Gripper lines end on a panel on top of a robot's arm. It carries a 15-pin and a 9-pin D-sub, a snap-in network coupler (15 × 17 mm hole), two M14 and two M12 air unions (17 and 14 mm across flats), a 10 mm push button and an M4 earth screw. All of them must fit through a 98 × 58 mm window in a 3 mm plastic cover. From the window's centre, M3 inserts lie at ±54 and ±28 mm, and the flat seat round it reaches 66 mm lengthwise and 38 mm across. Plugs are pushed in and pulled out by hand, and the panel itself has to be earthed. Cleanroom use, 1,500 a year.

Earthing asks for metal, and the coupler's catches suit a thin sheet, so I take 2 mm DC01 steel, zinc plated. With this many odd-shaped holes it is laser cut: no tool is needed, and a changed socket costs only a new file.

The panel is 120 × 68 mm and overlaps the window by 11 mm at the ends, where the four M3 screws sit, and by 5 mm along the sides.

The window's length is what runs short. End to end, the two D-sub flanges would take 70 of its 98 mm. Turned across the panel and set side by side, they take about 30. The air unions then stand in pairs along the two long edges, 22 mm apart, so their nuts clear each other. The network coupler, button and earth screw fill the gaps between them.

CAD program (FreeCAD, mm):

```python
"""User panel."""

import FreeCAD as App
import Part
from FreeCAD import Vector

CLEAR = {3: 3.4, 4: 4.5, 5: 5.5, 6: 6.6, 8: 9.0, 10: 11.0}


def both_sides(*spots):
    return [(x, side * y) for x, y in spots for side in (-1, 1)]


def corners(x, y, about=0):
    return both_sides((about - x, y), (about + x, y))


PLATE_T = 2
PANEL_SIZE = (120, 68)
PANEL_SCREWS = corners(54, 28)
ARM_DSUB_15, ARM_DSUB_9, ARM_LAN, BUTTON, ARM_EARTH = (-39, 0), (-22, -11), (34, 16), (-6, -17), (6, 0)
ARM_AIR_8, ARM_AIR_6 = [(14, -18), (36, -18)], [(-20, 18), (2, 18)]
DSUB = {9: (30.8, 25, 20), 15: (39.2, 33.3, 28.3)}  # IEC 60807: flange, screw spacing, cut-out
LAN_HOLE, AIR_HOLE, BUTTON_HOLE = (15, 17), {6: 12, 8: 14, 12: 20}, 10


def rounded_block(length, width, radius):
    """A block of the plate's thickness, centred on the origin, with rounded corners."""
    block = Part.makeBox(length, width, PLATE_T, Vector(-length / 2, -width / 2, 0))
    upright = [e for e in block.Edges if e.BoundBox.ZLength > PLATE_T / 2]
    return block.makeFillet(radius, upright)


def round_hole(x, y, radius):
    return Part.makeCylinder(radius, PLATE_T, Vector(x, y, 0))


def socket_holes(dsub_15, dsub_9, lan, air_8, air_6, turn=0):
    """The cut-outs of the user's sockets and air fittings."""
    holes = []
    for pins, spot in ((15, dsub_15), (9, dsub_9)):
        place = App.Placement(Vector(*spot, 0), App.Rotation(Vector(0, 0, 1), turn))
        socket = [rounded_block(DSUB[pins][2] - 1.5, 11, 2)]
        for x in (-DSUB[pins][1] / 2, DSUB[pins][1] / 2):
            socket.append(round_hole(x, 0, 1.6))
        holes += [hole.transformed(place.toMatrix()) for hole in socket]
    holes.append(rounded_block(*LAN_HOLE, 0.5).translated(Vector(*lan, 0)))
    for size, spots in ((8, air_8), (6, air_6)):
        holes += [round_hole(x, y, AIR_HOLE[size] / 2 + 0.15) for x, y in spots]
    return holes


def user_panel():
    holes = socket_holes(ARM_DSUB_15, ARM_DSUB_9, ARM_LAN, ARM_AIR_8, ARM_AIR_6, 90)
    for spots, across in ((PANEL_SCREWS, CLEAR[3]), ([ARM_EARTH], CLEAR[4]), ([BUTTON], BUTTON_HOLE + 0.3)):
        holes += [round_hole(x, y, across / 2) for x, y in spots]
    return rounded_block(*PANEL_SIZE, 4).cut(holes)


result = user_panel()
Part.show(result)
```
